Each side wheel of a toy robot is a black ABS rim, open on its outer side. It needs a white cover that makes it look like a scooter wheel. Depths are from the rim's outer face.
- The rim has a recess of 49 mm diameter, 1.4 mm deep, ending on a flat shoulder.
- Inside the shoulder a bore of 47.6 mm goes on, narrowing to 47.2 mm at 12.4 mm deep.
- A child turns the wheel by hand, and the turning should be easy to see.
- A pull of 90 N for ten seconds must not take the cover off, and its edge must offer a fingernail no hold.
- It is never removed.
- Make 200,000 a year, two per toy.

I mould the cover in white ABS, which cements to the rim. A 48.7 mm flange drops into the recess with 0.15 mm to spare all round and rests on the shoulder. Its edge lies flush with the rim, so a nail finds nothing to lift.

Below the flange a 47.3 mm spigot centres the disc in the bore, down to 3.6 mm. The cemented ring on the shoulder has an area of 83 mm², so 90 N puts 90/83 = 1.1 MPa on it, before the spigot helps.

The face is a shallow dome 2.8 mm high with a wall of 1.2 mm, hollow behind. On it stands a raised field, 0.8 mm higher at the middle, with three notches that widen toward the edge. A plain dome would look the same at every angle; the notches show that the wheel turns.

The part in build123d (millimetres):

```python
"""Wheel disc. Along z from the wheel's outer face: a dome with a raised, three times notched field."""

import math
from build123d import *

DRAFT = 1
RIB_DRAFT = 0.6
PLAN = Plane.XY
WHEEL_OUTER = 48.4
DISC_R = 24.4
DISC_TOP = 52
DISC_NOTCH = [(0.6, 10.5), (4.2, 23)]
DISC_SHOULDER = 1.4


def tan(degrees):
    return math.tan(math.radians(degrees))


def mirrored(points):
    """A closed outline from its right half."""
    return [*points, *((-x, y) for x, y in reversed(points) if x)]


def contour(plane, outline, level, inset=0, radius=0):
    """An outline at a level above plane, drawn in by inset, its corners rounded."""
    area = sum(a[0] * b[1] - a[1] * b[0] for a, b in zip(outline, outline[1:] + outline[:1]))
    points, corners = outline[::1 if area > 0 else -1], []
    for a, b, c in zip(points[-1:] + points[:-1], points, points[1:] + points[:1]):
        u, v = (Vector(b) - Vector(a)).normalized(), (Vector(c) - Vector(b)).normalized()
        corners.append(Vector(b) + Vector(-u.Y - v.Y, u.X + v.X) * (inset / (1 + u.dot(v))))
    wire = Wire.make_polygon(corners)
    if radius:
        face = Face(wire)
        wire = face.fillet_2d(radius, face.vertices()).outer_wire()
    return plane.offset(level).from_local_coords(wire)


def prism(plane, outline, start, end, taper=0, inset=0, radius=0):
    """A contour from start to end along the normal; it narrows by taper."""
    first = contour(plane, outline, start, inset, radius)
    if not taper:
        return Solid.extrude(Face(first), plane.z_dir * (end - start))
    return Solid.make_loft([first, contour(plane, outline, end, inset + abs(end - start) * tan(taper), radius)], True)


def peg(plane, at, diameter, start, end, taper=DRAFT):
    """A round boss or hole on plane: diameter at start, narrowing by taper toward end."""
    base = Plane(plane.from_local_coords((*at, start)), x_dir=plane.x_dir, z_dir=plane.z_dir * (1 if end > start else -1))
    length = abs(end - start)
    if not taper:
        return Solid.make_cylinder(diameter / 2, length, base)
    return Solid.make_cone(diameter / 2, diameter / 2 - length * tan(taper), length, base)


def disc_dome(edge, top, radius):
    arc = Edge.make_three_point_arc((-radius, 0, edge), (0, 0, top), (radius, 0, edge)).trim(0.5, 1)
    return Solid.revolve(Face(Wire([arc, *Wire.make_polygon([(radius, 0, edge), (radius, 0, -5), (0, 0, -5), (0, 0, top)], close=False).edges()])), 360, Axis.Z)


rise = DISC_TOP - WHEEL_OUTER
with BuildPart() as field:
    add(disc_dome(0.9, rise, DISC_R) & peg(PLAN, (0, 0), 2 * DISC_R - 4.6, 0, rise + 1, 45))
    with PolarLocations(0, 3):
        add(prism(PLAN, mirrored(DISC_NOTCH), 0, rise + 1, -10), mode=Mode.SUBTRACT)
with BuildPart() as disc:
    add(disc_dome(0, rise - 0.8, DISC_R + 0.1) & peg(PLAN, (0, 0), 2 * DISC_R - 0.1, -DISC_SHOULDER, rise, RIB_DRAFT))
    add(field.part)
    # Spigot that locates in the rim
    add(peg(PLAN, (0, 0), 2 * DISC_R - 1.5, -DISC_SHOULDER, -3.6))
    add(disc_dome(-1.2, rise - 2, DISC_R) & peg(PLAN, (0, 0), 2 * DISC_R - 3.8, -4, rise, DRAFT), mode=Mode.SUBTRACT)

result = disc.part
```
